Players of a small foosball table push, pull and twist each rod by a grip on its end. Lengths here are from the grip's face nearest the table.

The grip must
- fit a chromed tube of 12.7 mm that enters 70 mm, and hold it without rattle;
- line up with a 4 mm cross hole in the tube, 13 mm from the face, for a spring pin 20 mm long;
- pass on a twist of 3 N m and a pull of 70 N;
- keep the hand from sliding off toward the table;
- give a hold to damp hands, children's included;
- be no longer than 120 mm and no thicker than 40 mm.

The yearly need is 180,000, for indoor use.

Polypropylene suits a grip that is knocked on to a tube and twisted hard: it is tough and gives a little. The grip is injection moulded, 94 mm long, with the mould opening across it and a long core forming the bore.

The bore needs draft, so it can't grip the tube itself. Six ribs inside it stand at 12.6 mm across and are crushed by the tube. The pin takes the real load. The neck is 20 mm thick, as long as the pin. 3 N m puts about 177 N on each side, some 15 MPa on the hole, half of what PP bears.

A 33 mm guard stops the hand. Behind the neck the barrel swells from about 27 to 31 mm. Grooves 2.2 mm wide are cut in along the mould's opening direction, down to an 18 mm core and, beside it, a thin middle web. They leave ribs to hold on to, avoid thick plastic and keep at least 2 mm of wall round the bore. Four notches on each flank add grip lengthwise.

The part in FreeCAD (millimetres):

```python
"""Handle."""

import math
import FreeCAD as App
import Part
from FreeCAD import Vector

ROD_D = 12.7  # 1/2 in tube
ROD_L = 860
ROD_CAP_END = 392  # from the middle one of the three figures on the tube to the tube's far end
PRESS_BORE = ROD_D - 0.1  # across the crush ribs
HANDLE_Y, HANDLE_L = 398, 94  # from the same figure to the grip's face nearest the table, and the grip's length
GUARD_D, GUARD_T, NECK_D, NECK_L = 33, 3.5, 20, 21
GRIP = [(13.3, 23.5), (15.5, 58), (14, 89)]  # radius, place
TIP_D = 19
FLUTES, FLUTE_PITCH, FLUTE_W = 7, 4.8, 2.2
NOTCHES, NOTCH_FIRST, NOTCH_PITCH, NOTCH_R, NOTCH_W = 4, 36, 13, 12.5, 2
HANDLE_CORE_D, HANDLE_WEB, HANDLE_DEEP = 18, 2.5, ROD_L - ROD_CAP_END - HANDLE_Y
HANDLE_HOLLOW_D, HANDLE_END = 10, 3
RIBS, RIB_D = 6, 3  # crush ribs in the bore
PIN_D = 4
PIN_AT = 13
DRAFT = 0.5
TAPER = math.tan(math.radians(DRAFT))

ORIGIN, Z_AXIS = Vector(0, 0, 0), Vector(0, 0, 1)


def turned(profile):
    """A round body about z from (radius, height) points."""
    points = [Vector(r, 0, z) for r, z in profile]
    return Part.Face(Part.makePolygon(points + points[:1])).revolve(ORIGIN, Z_AXIS, 360)


def handle_socket():
    top = HANDLE_L - HANDLE_END
    socket = turned([(0, 0), (ROD_D / 2 + TAPER * HANDLE_DEEP + 0.1, 0), (ROD_D / 2 + 0.05, HANDLE_DEEP), (HANDLE_HOLLOW_D / 2, HANDLE_DEEP),
                     (HANDLE_HOLLOW_D / 2 - 0.5, top), (0, top)])
    rib = turned([(0, 0), (RIB_D / 2, 3), (RIB_D / 2, HANDLE_DEEP), (0, HANDLE_DEEP)])
    rib = rib.translated(Vector((PRESS_BORE + RIB_D) / 2, 0, 0))
    ribs = [rib.rotated(ORIGIN, Z_AXIS, (180 + 360 * i) / RIBS) for i in range(RIBS)]
    return socket.cut(Part.makeCompound(ribs))


flutes = []
inner, outer = HANDLE_WEB / 2, HANDLE_WEB / 2 + GUARD_D / 2
w_inner, w_outer = FLUTE_W / 2, FLUTE_W / 2 + TAPER * GUARD_D
for side in (1, -1):
    for i in range(FLUTES):
        y = (i - (FLUTES - 1) / 2) * FLUTE_PITCH
        corners = [Vector(px, py, NECK_L + 0.5) for px, py in
                   [(side * inner, y - w_inner), (side * outer, y - w_outer),
                    (side * outer, y + w_outer), (side * inner, y + w_inner)]]
        flutes.append(Part.Face(Part.makePolygon(corners + corners[:1])).extrude(Vector(0, 0, HANDLE_L)))
# the core's seam lies in the web, clear of the flute floors
core = Part.makeCylinder(HANDLE_CORE_D / 2, 2 * HANDLE_L).rotated(ORIGIN, Z_AXIS, 90)
flutes = Part.makeCompound(flutes).cut(core)

lower = Part.makePolygon([Vector(r, 0, z) for r, z in
                          [(0, 0), (NECK_D / 2, 0), (GUARD_D / 2, 0.5), (GUARD_D / 2, GUARD_T), (NECK_D / 2 + 1, GUARD_T + 1.5),
                           (NECK_D / 2, GUARD_T + 4), (NECK_D / 2, NECK_L), GRIP[0]]])
grip = Part.Arc(*[Vector(r, 0, z) for r, z in GRIP]).toShape()
tip = Part.makePolygon([Vector(r, 0, z) for r, z in
                        [GRIP[2], (TIP_D / 2, HANDLE_L - 0.2), (0, HANDLE_L), (0, 0)]])
outline = Part.Wire(lower.Edges + [grip] + tip.Edges)
handle = Part.Face(outline).revolve(ORIGIN, Z_AXIS, 360).cut(flutes)

web = Part.makeBox(2 * GUARD_D, 2 * FLUTE_PITCH, 2 * HANDLE_L, Vector(-GUARD_D, -FLUTE_PITCH, -HANDLE_L))
for i in range(NOTCHES):
    z = NOTCH_FIRST + i * NOTCH_PITCH
    notch = turned([(NOTCH_R, z - NOTCH_W / 2), (GUARD_D / 2, z - NOTCH_W), (GUARD_D / 2, z + NOTCH_W), (NOTCH_R, z + NOTCH_W / 2)])
    handle = handle.cut(notch.cut(web))
handle = handle.cut(handle_socket())
handle = handle.cut(Part.makeCylinder(PIN_D / 2, 2 * GUARD_D, Vector(-GUARD_D, 0, PIN_AT), Vector(1, 0, 0)))

result = handle
Part.show(result)
```
